A survey boat's aluminium hull is protected by bolt-on anodes below the waterline. Each needs a mounting on the 4 mm side plate.

- The anode is 220 x 70 mm, weighs 1.1 kg and has two clearance holes for M8, 110 apart.
- The screws are M8 x 25. Their heads sit 14 mm above the anode's back.
- The hull plate must not be pierced.
- The mounting must conduct to the hull and stay hidden behind the anode.
- Hull and mounting are painted after welding.
- Anodes are changed from outside, in salt water service.
- 48 a year.

An anode has to come off easily while the hull stays whole, so the threads go in a separate block that is welded to the plate. 5052-H32 welds to the hull, and the weld is also the current path. Paint between anode and pad would cut that path, and the anode would then protect nothing. So the pad's outer face and both threads are masked before painting, and the anode is bolted to bare metal. It covers that whole face, so none of the bare metal shows.

The screws reach 25 - 14 = 11 mm past the anode's back. A 12 mm plate holds all of that thread without the tip touching the hull.

The pad is 160 x 50 with 10 mm corners, which a weld can follow without a stop. The anode overlaps it by 30 mm at each end and 10 along each side. Two M8 threads lie 110 apart. The outline is cut by laser, and the holes are drilled and tapped in a jig.

The model, in FreeCAD:

```python
"""Anode pad."""

import FreeCAD as App
import Part
from FreeCAD import Vector
import math


def sin(a):
    return math.sin(math.radians(a))


def cos(a):
    return math.cos(math.radians(a))


def ring(pcd, count, start=0):
    return [(pcd / 2 * cos(start + 360 * k / count), pcd / 2 * sin(start + 360 * k / count)) for k in range(count)]


ANODE_PITCH = 110


def holes(shape, points, d, depth):
    for x, y in points:
        shape = shape.cut(Part.makeCylinder(d / 2, depth + 2, Vector(x, y, -1)))
    return shape


length = ANODE_PITCH + 50
pad = Part.makeBox(length, 50, 12, Vector(-length / 2, -25, 0))  # mask the outer face and both threads before painting: the anode needs bare metal
corners = [e for e in pad.Edges if e.BoundBox.ZLength > 11]
pad = pad.makeFillet(10, corners)
pad = holes(pad, ring(ANODE_PITCH, 2), 8, 12)

result = pad
Part.show(result)
```
